Two plastic frames meet face to face round a window of 160 x 190 mm with 3 mm corners. A porous separator, 172 x 202 x 0.5 mm, covers the window and parts hydrogen from oxygen. We need whatever seals its face and also shuts in its open, porous edge.

All distances count outward from the window's edge. Each frame has a recess 1 mm deep and 11.5 mm wide, so the closed room is 2 mm high. The separator lies on one floor and reaches to 6 mm. On both floors a kerb, 0.5 mm high, runs from 6.5 to 7.5 mm.

The frames close hard on each other, so the squeeze is fixed by these sizes. The parts are stacked lying flat, one by one, and the second frame comes down blind. Potassium hydroxide at 60 °C, 0.5 bar, proof 0.75 bar. It must come out again for repair. 1,000 a year.

There are two leaks to stop: across the separator's face, and out between the frames beyond its edge. One moulded EPDM ring with two beads does both, and a fitter handles one piece.

The inner bead runs 3 mm from the window, over the middle of the separator's lap. It is 2 mm high in a room of 1.5 mm: 25% squeeze. The outer bead runs at 9.5 mm, midway between kerb and recess wall. It is 2.6 mm high in 2 mm, which is 23%. Both have sloping flanks, which leave room to bulge.

A web 0.8 mm thick joins them. Between the two kerbs there is 1 mm, so the web never carries the clamp.

Sixteen small pips reach out to the recess wall and centre the ring; their bevels lead the second frame on. Everything is alike above and below, so it can't be fitted wrong side up. The inner bead is the only barrier at the separator's edge, so its set in hot lye needs testing.

The model, in FreeCAD:

```python
"""Rim seal. Seals the diaphragm's face, and shuts in its porous edge. It fits either way up."""

import math

import FreeCAD as App
import Part
from FreeCAD import Vector

WINDOW_W, WINDOW_H, WINDOW_R = 160, 190, 3
DIAPHRAGM_LAP = 6
DIAPHRAGM_PLAY = 0.5
BEAD_W, BEAD_H, BEAD_FLANK = 2.2, 2, 30  # squeezed 25%, 18 to 31% with the bead 0.1 and its room 0.05 off
PIP_PITCH = 48
PIPS_A_SIDE = 4
OUTER_BEAD_W, OUTER_BEAD_H, OUTER_GROOVE_W, RIM_WEB_T = 2.8, 2.6, 4, 0.8
KERB_W = 1
KERB_AT = DIAPHRAGM_LAP + DIAPHRAGM_PLAY
REBATE_W = KERB_AT + KERB_W + OUTER_GROOVE_W
INNER_BEAD_AT, OUTER_BEAD_AT = DIAPHRAGM_LAP / 2, REBATE_W - OUTER_GROOVE_W / 2
RIM_PIP_W, RIM_PIP_H = 2.4, 1.6  # its pips centre it on the rebate's wall, and their bevels lead the second frame on
RIM_PIP_AT = REBATE_W - RIM_PIP_W / 2

Z_AXIS = Vector(0, 0, 1)


def row(count, pitch):
    return [(i - (count - 1) / 2) * pitch for i in range(count)]


def half_width(width, z):
    """Half the width of a bead at a height above its middle."""
    return width / 2 - z * math.tan(math.radians(BEAD_FLANK))


def section(upper):
    """A face in the XZ plane, alike on both sides of z = 0, from the points of its upper half."""
    lower = [(x, -z) for x, z in reversed(upper[1:-1])]
    points = [Vector(x, 0, z) for x, z in upper + lower]
    return Part.Face(Part.makePolygon(points + points[:1]))


def round_window(profile):
    """A profile led round the window, its x = 0 on the window's edge."""
    pieces = []
    for turn, across, along in (
        (0, WINDOW_W, WINDOW_H),
        (90, WINDOW_H, WINDOW_W),
        (180, WINDOW_W, WINDOW_H),
        (270, WINDOW_H, WINDOW_W),
    ):
        end = along / 2 - WINDOW_R
        side = profile.translated(Vector(across / 2, -end, 0)).extrude(Vector(0, 2 * end, 0))
        corner = profile.translated(Vector(across / 2, end, 0)).revolve(
            Vector(across / 2 - WINDOW_R, end, 0), Z_AXIS, 90
        )
        pieces += [piece.rotated(Vector(0, 0, 0), Z_AXIS, turn) for piece in (side, corner)]
    return pieces


def pips_round(side, top):
    """Places along the sides and ends of a loop round the window."""
    return [
        *[(x, z) for x in (-side, side) for z in row(PIPS_A_SIDE, PIP_PITCH)],
        *[(x, z) for x in row(PIPS_A_SIDE, PIP_PITCH) for z in (-top, top)],
    ]


# the inner bead, the web and the outer bead in one profile
inner_top = half_width(BEAD_W, BEAD_H / 2)
outer_top = half_width(OUTER_BEAD_W, OUTER_BEAD_H / 2)
profile = section([
    (INNER_BEAD_AT - BEAD_W / 2, 0),
    (INNER_BEAD_AT - inner_top, BEAD_H / 2),
    (INNER_BEAD_AT + inner_top, BEAD_H / 2),
    (INNER_BEAD_AT + half_width(BEAD_W, RIM_WEB_T / 2), RIM_WEB_T / 2),
    (OUTER_BEAD_AT - half_width(OUTER_BEAD_W, RIM_WEB_T / 2), RIM_WEB_T / 2),
    (OUTER_BEAD_AT - outer_top, OUTER_BEAD_H / 2),
    (OUTER_BEAD_AT + outer_top, OUTER_BEAD_H / 2),
    (OUTER_BEAD_AT + OUTER_BEAD_W / 2, 0),
])
loop = round_window(profile)

# a pip leans in on all four sides: two crossed ridges share it
pip_top = half_width(RIM_PIP_W, RIM_PIP_H / 2)
ridge = section([
    (-RIM_PIP_W / 2, 0),
    (-pip_top, RIM_PIP_H / 2),
    (pip_top, RIM_PIP_H / 2),
    (RIM_PIP_W / 2, 0),
]).translated(Vector(0, -RIM_PIP_W, 0)).extrude(Vector(0, 2 * RIM_PIP_W, 0))
pip = ridge.common(ridge.rotated(Vector(0, 0, 0), Z_AXIS, 90)).Solids[0]
pips = [
    pip.translated(Vector(x, y, 0))
    for x, y in pips_round(WINDOW_W / 2 + RIM_PIP_AT, WINDOW_H / 2 + RIM_PIP_AT)
]

seal = loop[0].multiFuse(loop[1:] + pips).removeSplitter()

result = seal
Part.show(result)
```
